A spinning disc carries pens against a wall, and two rollers on it keep it from coming too close. Design the stand for one roller; two are built a year. From the disc's axis and front face: M4 screws come through the disc from behind at radii 48 and 101 mm, on one radial line. The roller is 60 mm across and 12 wide, on a 608 bearing (8 x 22 x 7) with an 18 mm bore on the bearing's near side, and turns about that radial line 88 mm above the face. It spans radii 74 to 86, and the inner ring's near side is at 79. An 8 mm screw is its axle. The disc ends at 115 mm radius. The wall may press one roller with 57 N, and rub it outward with about 17 N.

Foot, upright, boss and rib point in different directions, and only two are wanted, so the piece is sintered from PA12, which needs no tool and no supports.

The foot is 12 mm thick and 20 wide and follows the radial line. It has two 5 mm holes for heat-set M4 inserts, since threads cut in nylon would not last through repeated fitting. The upright stands between them, from radius 60 to 72, which leaves 2 mm to the roller.

The outward rub is the bad load. 17 N at the roller's rim, 106 mm above the foot, gives 1.8 N m, and the 57 N, pressing 14 mm off the upright's middle, adds 0.8. On the 20 x 12 mm upright alone that is under 6 MPa. A 4 mm rib on the outer side stiffens it further, and stops 4 mm below the roller.

A 12 mm boss runs out to radius 79 and touches only the bearing's inner ring, so the roller turns freely when the 8 mm screw is tight. Tight here means a lock nut turned 2 N m past its own drag: that clamps with about 1.25 kN, or 22 MPa on the boss's 58 mm² end. The 25 N m usual for an M8 screw would put about 270 MPa there and crush the nylon, which yields near 45.

The model, in build123d:

```python
"""Guard post. Stands on the disc's face, with x along a radius."""

from build123d import *

RIGHT = Vector(1, 0, 0)
ON = (Align.CENTER, Align.CENTER, Align.MIN)
BEARING = {608: (8, 22, 7, 12.5), 6000: (10, 26, 8, 15.1), 6001: (12, 28, 8, 17.1), 6902: (15, 28, 7, 19.2)}  # bore, outside, width, inner ring
FOOT_T = 12
FOOT_SCREW_RS = (85, 101)
GUARD_R = 86
GUARD_AT = 88
GUARD_D = 60
POST_R, POST_T, POST_W, POST_INNER_SCREW_R = 60, 12, 20, 48


def rounds(points, d, mode=Mode.ADD):
    with Locations(*points):
        Circle(d / 2, mode=mode)


def pierce(points, d):
    rounds(points, d, Mode.SUBTRACT)


with BuildPart() as post:
    with BuildSketch():
        with Locations(((POST_INNER_SCREW_R + FOOT_SCREW_RS[1]) / 2, 0)):
            SlotCenterToCenter(FOOT_SCREW_RS[1] - POST_INNER_SCREW_R, POST_W)
        pierce([(POST_INNER_SCREW_R, 0), (FOOT_SCREW_RS[1], 0)], 5)  # M4 heat-set inserts
    extrude(amount=FOOT_T)
    with BuildSketch(Plane.YZ.offset(POST_R)):
        Rectangle(POST_W, GUARD_AT, align=(Align.CENTER, Align.MIN))
        with Locations((0, GUARD_AT)):
            Circle(POST_W / 2)
    extrude(amount=POST_T)
    with BuildSketch(Plane.XZ):
        Polygon((POST_R + POST_T, FOOT_T), (FOOT_SCREW_RS[1] - 7, FOOT_T), (POST_R + POST_T, GUARD_AT - GUARD_D / 2 - 4), align=None)
    extrude(amount=2, both=True)
    with Locations(Plane((POST_R, 0, GUARD_AT), z_dir=RIGHT)):
        Cylinder(12 / 2, GUARD_R - BEARING[608][2] - POST_R, align=ON)  # bears on the inner ring only
        Hole(8.4 / 2)

result = post.part
```
